Two thin ABS half shells form a robot's head. Each half needs two solid points by which it is screwed to a steel frame inside. Measure from the head's middle, along the line through the ears.

- The frame's upright leg has its outer face at 90 mm. It holds an M4 nut, 68 mm from the ears' line.
- The screw is an M4 x 20 with a 9 mm washer. It comes from the ear's side and is tightened to 0.4 N m.
- The shell's inside is round about the ears' line. Its radius is 95.5 mm at 90 mm out and falls along a curve to 86.6 mm at 102 mm.
- The part is bonded to the shell before assembly.
- Half a head shell weighs about 0.2 kg.
- One shape should serve all four places; 800 are needed a year.

The outer face must match a doubly curved shell, or the adhesive has too wide a gap to fill. Printing gives that shape without a tool, and ABS bonds well to an ABS shell.

The lug is a 22 degree sector about the ears' line, 12 mm thick. Since the shell is round about that line and the sector is symmetrical, the same lug fits front and back, left and right. Its outer face follows the shell's inside with 0.1 mm left for adhesive.

Inward it reaches to a radius of 60 mm, which leaves nearly 6 mm of plastic beyond the 4.5 mm screw hole. The 20 mm screw passes the washer and the 12 mm of plastic and still fills the nut behind the frame's leg.

Both broad faces are flat: one lies on the leg, the other takes the washer. The lug is printed lying on a flat face, so it needs no support.

The part in OpenSCAD (millimetres):

```openscad
// Head lug. A sector about z that is bonded in a head half and screwed to the yoke.

$fn = 96;

CLEAR_M4 = 4.5; // ISO 273 clearance hole
BOND = 0.1; // adhesive on a shell's inside, which is the face that its tool keeps to size
HEAD_WALL = 2.5;
HEAD_R = 118;
HEAD_HALF = 137;
HEAD_FULL = 2.45;
HEAD_LUG_T = 12;
HEAD_LUG_SPAN = 22;
HEAD_LUG_R = 68;
YOKE_X = 90;
eps = 0.01;

// A cylinder along z.
module pin(d, start, end) {
    translate([0, 0, start]) cylinder(d = d, h = end - start);
}

function head_radius(x) =
    HEAD_R * pow(1 - pow(abs(x / HEAD_HALF), HEAD_FULL), 1 / HEAD_FULL);

// The point [radius, x] that lies inset from the head's round outline.
function head_line(x, inset) =
    let (slope = atan2(head_radius(x + 0.01) - head_radius(x - 0.01), 0.02))
    [head_radius(x) - inset * cos(slope), x + inset * sin(slope)];

rim = [for (x = [YOKE_X - 4 : YOKE_X + HEAD_LUG_T + 8]) head_line(x, HEAD_WALL + BOND)];

module lug_profile() {
    intersection() {
        polygon(concat(rim, [
            [HEAD_LUG_R - 8, rim[len(rim) - 1][1]],
            [HEAD_LUG_R - 8, rim[0][1]]
        ]));
        translate([0, YOKE_X]) square([200, HEAD_LUG_T]);
    }
}

difference() {
    rotate([0, 0, -HEAD_LUG_SPAN / 2])
        rotate_extrude(angle = HEAD_LUG_SPAN, $fn = 720)
            lug_profile();
    translate([HEAD_LUG_R, 0, 0])
        pin(CLEAR_M4, YOKE_X - eps, YOKE_X + HEAD_LUG_T + eps);
}
```
